A small robot's head, about 40 g with its camera, turns 80° each way on a micro servo, and one piece must join head, camera and servo. Taking the centre of the servo horn's face as datum (x rearward, z up), the horn below it has two arms, 14 x 5 x 1.6 mm overall, a 7 mm hub and a central M2 screw; the fixed deck lies 3.5 mm below, and the camera's lead rises from it 14 mm behind the axis. The camera, 23 mm wide and 24 high, has its back at x −7, its middle at z 27 and M2 threads at y ±8, z 35, its lead leaving the back at y 0, z 21, while the head's two halves, 40 mm wide inside at the foot, are drawn together by 2.2 mm tapping screws at y ±15.5, z 27; 50 a year, indoors, 0.16 N m at stall.

Three neighbours meet here, so I make a floor with an upright plate on it, in one piece of sintered PA12. The floor is 39.2 mm square and fits inside the head's foot with 0.4 mm a side. Below it a 36 mm round collar drops 3 mm, leaving 0.5 mm to the deck.

A pocket 0.2 mm larger than the horn's arms takes the torque, so the central screw only holds the collar down. It has 2 mm of nylon under its head.

The lead stands still while the head turns. It gets a curved slot at 14 mm radius, 4.4 mm wide and spanning 84° each way, a little more than the motion.

The upright is 2.5 mm thick. The camera screws to it, and the head's halves clamp it between their bosses. Two gussets in front stiffen its root, 1.5 mm clear of the camera's sides.

CAD program (build123d, mm):

```python
"""Neck collar. Sits on the pan servo's horn, closes the head from below and carries the camera's cradle."""

import math
from build123d import *

X = Vector(1, 0, 0)
Z = Vector(0, 0, 1)
WALL = 1.5
M2_CLEAR = 2.3
TAPPING_CLEAR = 2.5
HEAD_WELL = 4.8
PLAY, HORN_PLAY = 0.3, 0.2  # across the horn's hub; across its arms
LEAD_IN = 0.3  # chamfer at the mouth of a bore or pocket
ARM_LENGTH = 14.0
ARM_WIDTH = 5.0
MICRO_HUB = 7.0
SEAT = 2.0  # nylon under a screw's head
NECK_LEAD = 14.0
HEAD_CHIN = 21.5
EYE_Z = 27.0
COLLAR_D, COLLAR_DROP = 36.0, 3.0
CRADLE_X, CRADLE_THICK, FACE_SCREW_Y = -7.0, 2.5, 15.5
CAMERA_HOLES = [(-8, EYE_Z + 8), (8, EYE_Z + 8)]


class Outline(BaseSketchObject):
    """A polygon through corners (u, v), rounded where they are (u, v, radius)."""

    def __init__(self, *corners, mode=Mode.ADD):
        points, turns = [Vector(c[0], c[1]) for c in corners], []
        for k, (point, corner) in enumerate(zip(points, corners)):
            back, on = (points[k - 1] - point).normalized(), (points[(k + 1) % len(points)] - point).normalized()
            radius, half = (corner[2] if len(corner) > 2 else 0), math.acos(back.dot(on)) / 2
            land = radius / math.tan(half)
            turns.append((point + back * land, point + (back + on).normalized() * (radius / math.sin(half) - radius), point + on * land))
        super().__init__(face_through(turns), mode=mode)


def face_through(turns):
    """A face from its turns (start, middle, end), joined by straight lines."""
    edges = []
    for (start, middle, end), following in zip(turns, turns[1:] + turns[:1]):
        if (end - start).length > 1e-6:
            edges.append(Edge.make_three_point_arc(start, middle, end))
        if (following[0] - end).length > 1e-6:
            edges.append(Edge.make_line(end, following[0]))
    face = Face(Wire(edges))
    return face if face.normal_at().Z > 0 else -face


def both_sides(*corners):
    """These corners and their mirror images across the v axis."""
    return [*corners, *((-c[0], *c[1:]) for c in reversed(corners))]


class Rod(BasePartObject):
    """A cylinder of this diameter from a point along a direction."""

    def __init__(self, at, way, diameter, length, mode=Mode.ADD):
        super().__init__(Solid.make_cylinder(diameter / 2, length, Plane(at, z_dir=way)), mode=mode)


def at_x(x):
    return Plane.YZ.offset(x)


def at_y(y):
    """The plane (x, z) at y; its normal is -y."""
    return Plane.XZ.offset(-y)


def at_z(z):
    return Plane.XY.offset(z)


def holes(points, diameter):
    """Round holes in the sketch at hand."""
    with Locations(*points):
        Circle(diameter / 2, mode=Mode.SUBTRACT)


def lead_ins(points, way, diameter, size=LEAD_IN):
    """Chamfers the mouths of bores in the part at hand; way points out of them."""
    with Locations(*(Plane(point, z_dir=way) for point in points)):
        Cone(diameter / 2 - size, diameter / 2 + size, 2 * size, align=(Align.CENTER, Align.CENTER, Align.MAX), mode=Mode.SUBTRACT)


def horn_pocket(at, way, along, depth):
    """Keys a micro servo's horn into the part at hand: at is the horn's face, way points to the servo."""
    floor = Plane(at, x_dir=along, z_dir=way)
    with BuildSketch(floor, floor.offset(depth - LEAD_IN)) as pocket:
        SlotOverall(ARM_LENGTH + HORN_PLAY, ARM_WIDTH + HORN_PLAY)
    bottom, mouth = pocket.sketch.faces().sort_by(Axis(at, way))
    extrude(bottom, depth, mode=Mode.SUBTRACT)
    extrude(mouth, LEAD_IN, taper=-45, mode=Mode.SUBTRACT)
    Rod(at, way, MICRO_HUB + PLAY, depth, Mode.SUBTRACT)
    lead_ins([Vector(at) + way * depth], way, MICRO_HUB + PLAY)
    Rod(at, -way, M2_CLEAR, 2 * SEAT, Mode.SUBTRACT)


half = HEAD_CHIN - WALL - 0.4
with BuildPart() as collar:
    Rod((0, 0, 0), -Z, COLLAR_D, COLLAR_DROP)
    with BuildSketch():
        RectangleRounded(2 * half, 2 * half, 3)
    extrude(amount=SEAT)
    with BuildSketch(at_x(CRADLE_X)):
        Outline(*both_sides((half, SEAT), (half, EYE_Z + 12, 4)))
        holes(CAMERA_HOLES, M2_CLEAR)
        holes([(-FACE_SCREW_Y, EYE_Z), (FACE_SCREW_Y, EYE_Z)], TAPPING_CLEAR)
        holes([(0, EYE_Z - 6)], 10)
    extrude(amount=CRADLE_THICK)
    for y, z in CAMERA_HOLES:
        Rod((CRADLE_X + SEAT, y, z), X, HEAD_WELL, CRADLE_THICK, Mode.SUBTRACT)
    with BuildSketch(at_y(15), at_y(-13)):
        Outline((CRADLE_X, SEAT), (CRADLE_X, 16), (-16, SEAT))
    extrude(amount=2)
    with BuildSketch(at_z(SEAT)):  # the camera lead swings in this slot
        SlotArc(Edge.make_circle(NECK_LEAD, start_angle=-84, end_angle=84), 4.4)
    extrude(amount=-SEAT - COLLAR_DROP, mode=Mode.SUBTRACT)
    horn_pocket((0, 0, 0), -Z, X, COLLAR_DROP)

result = collar.part
```
